A small pump's ring magnet turns on a fixed shaft, in a closed well full of water-based cleaner. Design the piece that carries the magnet on the shaft and drives the separate impeller. Positions run along the axis from the well's mouth, minus being into the well.

- **Shaft:** ground stainless, 2.92 mm.
- **Magnet:** ferrite, 13 mm outside, 6 mm bore, from -22 to -2 mm. Two opposite keyways, 1.5 mm wide, measure 7.5 mm across.
- **Thrust washer:** its face is at -24 mm; leave 0.5 mm of end play.
- **Impeller:** a hub recess, 7.2 mm wide at 2.7 mm and 7.1 mm at its floor at 10 mm, which rests on this piece. One 40 degree drive tooth fills radii 3.6 to 5.9 mm, from -0.3 to 2.7 mm.
- **Start:** the motor is weak, so the rotor must turn 280 degrees before it drives the impeller.
- **Load:** about 4 W at 3,000 rpm, either way round.

Yearly need: 20,000.

Ferrite is too brittle to press onto a hub, so I mould acetal through the magnet. It fills the two keyways, which carry the torque, and forms a 1.5 mm collar at each end, which locks the magnet lengthwise. The collars are 12 mm across and leave a 0.5 mm ring of the magnet's faces for the mould to shut on.

Acetal also runs well on a wet steel shaft. The bore is 33.5 mm long and would taper if only moulded, so it is reamed straight through to 3 mm, for 0.08 mm of play.

A nose, 7 mm at its root, reaches to 10 mm, where the impeller's hub rests on it. Beside it stands one drive tooth of 40 degrees, 3 mm high. With the impeller's own tooth that leaves 360 - 2 x 40 = 280 degrees of free travel, whichever way the motor starts. Running torque is 4 W / 314 rad/s = 13 N mm, or under 3 N at the tooth's mean radius of about 4.7 mm. The knock at each start is still to be tested.

CAD program (OpenSCAD, mm):

```openscad
// Rotor carrier.

$fn = 96;

FINE_DRAFT = 0.5;
ROTOR_BORE = 3;
RUN_PLAY = 0.2;

// anisotropic ferrite Y30, oriented across its diameter
MAGNET_D = 13;
MAGNET_BORE = 6;
MAGNET_L = 20;
MAGNET_Z = -22;
MAGNET_KEY = 1.5;

HUB_D = 12;
NOSE_D = 7;
COLLAR = 1.5;
DOG_H = 3;
DOG_ANGLE = 40;
DOG_Z = MAGNET_Z + MAGNET_L + COLLAR;
VANE_Z = 10;

reamed = true;
eps = 0.01;

function lean(height, angle) = height * tan(angle);

module magnet() {
    translate([0, 0, MAGNET_Z])
        linear_extrude(MAGNET_L)
            difference() {
                circle(d = MAGNET_D);
                circle(d = MAGNET_BORE);
                // two keyways for the carrier
                hull()
                    for (side = [-1, 1])
                        translate([side * MAGNET_BORE / 2, 0])
                            circle(d = MAGNET_KEY);
            }
}

// A drive tooth round the carrier's nose. Rotor and impeller have one each, so the rotor starts unloaded.
module dog(z, start, inside) {
    rotate([0, 0, start])
        rotate_extrude(angle = DOG_ANGLE)
            translate([inside / 2, z])
                square([(HUB_D - inside - RUN_PLAY) / 2, DOG_H]);
}

// cored small by two pins that meet at the magnet's front face
module cored_bore() {
    back = MAGNET_Z - COLLAR - eps;
    meet = MAGNET_Z + MAGNET_L;
    front = VANE_Z + eps;
    r = ROTOR_BORE / 2 - 0.3;
    rotate_extrude()
        polygon([
            [0, back],
            [r + lean(meet - back, FINE_DRAFT), back],
            [r, meet],
            [r + lean(front - meet, FINE_DRAFT), front],
            [0, front]
        ]);
}

module carrier() {
    difference() {
        union() {
            difference() {
                translate([0, 0, MAGNET_Z - COLLAR])
                    cylinder(d = HUB_D, h = MAGNET_L + 2 * COLLAR);
                magnet();
            }
            translate([0, 0, DOG_Z])
                cylinder(r1 = NOSE_D / 2,
                         r2 = NOSE_D / 2 - lean(VANE_Z - DOG_Z, FINE_DRAFT),
                         h = VANE_Z - DOG_Z);
            dog(DOG_Z, 0, NOSE_D - RUN_PLAY);
        }
        cored_bore();
        if (reamed)
            translate([0, 0, MAGNET_Z - COLLAR - 1])
                cylinder(d = ROTOR_BORE, h = VANE_Z - MAGNET_Z + COLLAR + 2);
    }
}

carrier();
```
